Down the middle of a launching carriage runs a part that takes the pull of two ropes and is held by a latch until release. Measure from the rear axle. Both axles are 8 mm, the front one 185 mm ahead. An M8 rope pin sits 5 mm ahead and 46.5 mm below, pulling 1.6 kN forward. The latch roller, 19 mm in diameter, rests 44 mm behind and 36 mm below. It drops in from above in a fork 12.2 mm wide, whose closed end is 77 mm behind the datum. A 10 mm safety pin crosses 21 mm behind and 34 mm below, and the carriage can run back 2 mm. Rungs pass 66 mm below. At the front a cross bar, 247 mm ahead and centred 13 mm below, passes on its share of a 4.4 kN stopping force. Outdoor use, 60 a year.

Everything here lies in one plane, so a single 6 mm plate does the job, laser-cut with the axle holes reamed. It has room in the 12.2 mm fork.

The tail runs under the roller and turns up behind it as a tooth. It is 15.5 mm deep, which leaves 1 mm under the roller and 4 mm over the rungs. The tooth is 6 mm thick at the top and 13 mm just above its 2 mm root radius, where the bending stress is only 1,600 N × 8.5 mm / 169 mm³ = 80 MPa. The roller's line contact is harder on it: √(1,600 × 115,000 / (π × 6 × 9.5)) = 1,010 MPa, which would dent untreated C45. That is why I choose a steel that hardens and have the tooth induction hardened. Its flat face ends 3 mm above the roller's middle, so the roller can sit a little high and still be held.

The notch stays open upward for the roller and clears the safety pin by 4 mm. A 146 x 52 mm window lightens the middle. The nose narrows to 20 mm where it butts on the cross bar.

The part in CadQuery (millimetres):

```python
"""Keel. Its tail hooks behind the latch's roller, its thimbles take the ropes and its nose butts on the bumper.
Y runs forward and Z up from the foot of the launching rail, level with its top; the rear axle lies at Y 125, Z 18."""

import cadquery as cq

RAIL_H = 100
RAIL_T = 3
WHEEL_D = 36
UPPER_H = WHEEL_D / 2
UPPER_S = (125, 310)
BUMPER_S = 384
BUMPER_T = 12
AXLE_HOLE = 8.03
KEEL_T, KEEL_S, KEEL_H = 6, (55, BUMPER_S - BUMPER_T), (-44, 32)
KEEL_ROUND, TOOTH_FLAT = 2, 3  # the tooth's flat ends so far above the middle of the latch's roller
THIMBLE_S = 130
OVERTRAVEL = 2  # how far the carriage goes back beyond where the latch drops in
LATCH_AT = (26, -18)
HOOK_L = 55
ROLLER_D = 19
SAFETY_AT, SAFETY_D = (104, -16), 10
SHEAVE_PITCH = 70
TROLLEY_H = -RAIL_H + RAIL_T / 2
ROPE_H = TROLLEY_H + SHEAVE_PITCH
PIN_BORE = 8.4
PLUNGER_H = 5
ROLLER_AT = (LATCH_AT[0] + HOOK_L, LATCH_AT[1])

back, front, floor = ROLLER_AT[0] - ROLLER_D / 2 - 0.15, SAFETY_AT[0] + SAFETY_D / 2 + 2 * OVERTRAVEL, ROLLER_AT[1] - ROLLER_D / 2 - 1
tooth = ROLLER_AT[1] + TOOTH_FLAT + KEEL_ROUND
outline = [
    (KEEL_S[0], KEEL_H[0]), (UPPER_S[1] - 20, KEEL_H[0]), (KEEL_S[1], PLUNGER_H - 10), (KEEL_S[1], PLUNGER_H + 10), (UPPER_S[1] + 10, KEEL_H[1]), (front, KEEL_H[1]),
    (front, floor), (back, floor), (back, tooth), (back - 6, tooth), (KEEL_S[0], floor - 4),
]

result = (
    cq.Workplane("YZ")
    .polyline(outline).close()
    .extrude(KEEL_T / 2, both=True)
    .edges("|X").fillet(KEEL_ROUND)
    .pushPoints([(s, UPPER_H) for s in UPPER_S]).circle(AXLE_HOLE / 2).cutThruAll()
    .pushPoints([(THIMBLE_S, ROPE_H)]).circle(PIN_BORE / 2).cutThruAll()
    .pushPoints([(sum(UPPER_S) / 2 + 4, -5)]).slot2D(146, 52).cutThruAll()
)
```
